This is the outer wall of a bench water bath, from which the water pan hangs. Positions in mm from the middle of its underside: x right, y rearward, z up.

- Pan: the rim rests at z = 221.2. Its underside is flat beyond 334 x 306, with a 3.2 radius down to the 328 x 300 body. Its lip, 352 x 323 inside, hangs outside the case. Filled and loaded: 170 N.
- 6 mm felt lines the walls.
- A hose elbow on the pan, 22 wide at y = -70, reaches x = 172 and is lowered in with it.
- Bottom panel: 4.5 holes at (±118, ±151).
- Control box, right: 2.6 holes at y = ±142, z = 22 and 174. Grommets for 14 holes at (y, z) = (30, 31), (-10, 56), (-112, 63).
- Front: 16 valve thread at x = -104, z = 18.
- Rear: 12 outlet thread at x = -140, z = 14.
- Water and ethanol spills; earthed.
- 3,000 a year.

The pan hangs by its rim, so the case's main task is to put a ledge under that rim. I fold it from 0.8 mm steel DC01, laser cut, which needs no shape tools at 3,000 a year. Powder coat resists the spills and is masked at the earth points. The ends meet in a 0.6 mm gap in the left wall, to be closed by a welded strip.

At 347 x 317 mm the case fits inside the pan's lip and leaves at least 7.9 mm for the felt.

The top flanges are 1,081 mm long in all. 170 N / 1,081 mm x 6.6 mm is 1.0 N mm per mm, or 10 MPa in the sheet. Their edges enclose 333 x 305 mm, so the pan's shoulder radius centres it. On the right they are interrupted from y = -90 to 20, or the elbow could not pass.

The bottom flanges, 16 mm wide, have 2.6 mm pilot holes for tapping screws. Reliefs 1 mm wide at their ends keep the folds from tearing the wall.

The model, in build123d:

```python
"""Case."""

from build123d import *

T, BEND_R = 0.8, 1
PANEL_T = 1
KNEE = T + BEND_R
PILOT, CLEAR = 2.6, 4.5  # for the 3.5 tapping screws
FOOT_H = 18
BASE_Z, RIM_Z = FOOT_H + PANEL_T, 241
CASE_L, CASE_W, CASE_R, SEAM = 347, 317, 11, 0.6
LOW_FLANGE, TOP_FLANGE, TOP_END_FLANGE = 16, 6, 7  # the top flanges' edges centre the pan by its shoulder radius
PANEL_SCREWS = [(i * 118, j * (CASE_W / 2 - 7.5)) for i in (-1, 1) for j in (-1, 1)]
BOX_W = 300
BOX_H = 210
BOX_SCREWS = [(j * (BOX_W / 2 - 8), z) for j in (-1, 1) for z in (22, BOX_H - 36)]
REAR_HOLE = 12.3
GROMMETS, GROMMET_HOLE = [(30, 50), (-10, 75), (-112, 82)], 14  # heater leads; probe leads and capillary; pump leads
PAN_T = 0.8
CASE_H = RIM_Z - PAN_T - BASE_Z
DRAIN_X = -104
OUTLET_X = -140
OUTLET_Z = 33
VALVE_Z = 37
BONNET_D = 16


def flange(at, inward, out, length, reach):
    """A square flange at a wall's edge; at is the middle of its outer corner."""
    with BuildPart() as lip:
        with BuildSketch(Plane.XZ):
            with BuildLine():
                RadiusArc((0, -KNEE), (KNEE, 0), KNEE)
                Line((KNEE, 0), (reach, 0))
                offset(amount=T, side=Side.RIGHT)
            make_face()
        extrude(amount=length / 2, both=True)
    return Plane(at, x_dir=inward, z_dir=out) * lip.part


x, y, long, short = CASE_L / 2, CASE_W / 2, CASE_L - 2 * CASE_R - 8, CASE_W / 2 - LOW_FLANGE - 2
low = [((0, j * y), (0, -j), long) for j in (-1, 1)] + [((x, 0), (-1, 0), 2 * short)] + [((-x, j * (short + 2) / 2), (1, 0), short - 2) for j in (-1, 1)]
top = low[:2] + low[3:] + [((x, 80), (-1, 0), 120), ((x, -115), (-1, 0), 50)]
with BuildPart() as case:
    with BuildSketch():
        RectangleRounded(CASE_L, CASE_W, CASE_R)
        offset(amount=-T, mode=Mode.SUBTRACT)
        with Locations((-x, 0)):
            Rectangle(4, SEAM, mode=Mode.SUBTRACT)
    extrude(amount=CASE_H - KNEE)
    for at, inward, length in low:
        with Locations(Plane(at, x_dir=inward, z_dir=(0, 0, 1))):
            Box(4, length, 2 * KNEE, mode=Mode.SUBTRACT)
            with GridLocations(0, length + 1, 1, 2):  # bend reliefs
                Box(4, 1, 2 * KNEE + 1, mode=Mode.SUBTRACT)
        add(flange(at, inward, (0, 0, -1), length, LOW_FLANGE))
    for at, inward, length in top:
        add(flange((*at, CASE_H), inward, (0, 0, 1), length, TOP_END_FLANGE if inward[0] else TOP_FLANGE))
    with BuildSketch():
        with Locations(PANEL_SCREWS):
            Circle(PILOT / 2)
    extrude(amount=T, mode=Mode.SUBTRACT)
    with BuildSketch(Plane.XZ.offset(y)):
        with Locations((DRAIN_X, VALVE_Z - BASE_Z)):
            Circle(BONNET_D / 2 + 0.2)
    extrude(amount=-T, mode=Mode.SUBTRACT)
    with BuildSketch(Plane.XZ.offset(-y)):
        with Locations((OUTLET_X, OUTLET_Z - BASE_Z)):
            Circle(REAR_HOLE / 2)
    extrude(amount=T, mode=Mode.SUBTRACT)
    with BuildSketch(Plane.YZ.offset(x)):
        with Locations(BOX_SCREWS):
            Circle(CLEAR / 2)
        with Locations([(u, z - BASE_Z) for u, z in GROMMETS]):
            Circle(GROMMET_HOLE / 2)
    extrude(amount=-T, mode=Mode.SUBTRACT)

result = case.part
```
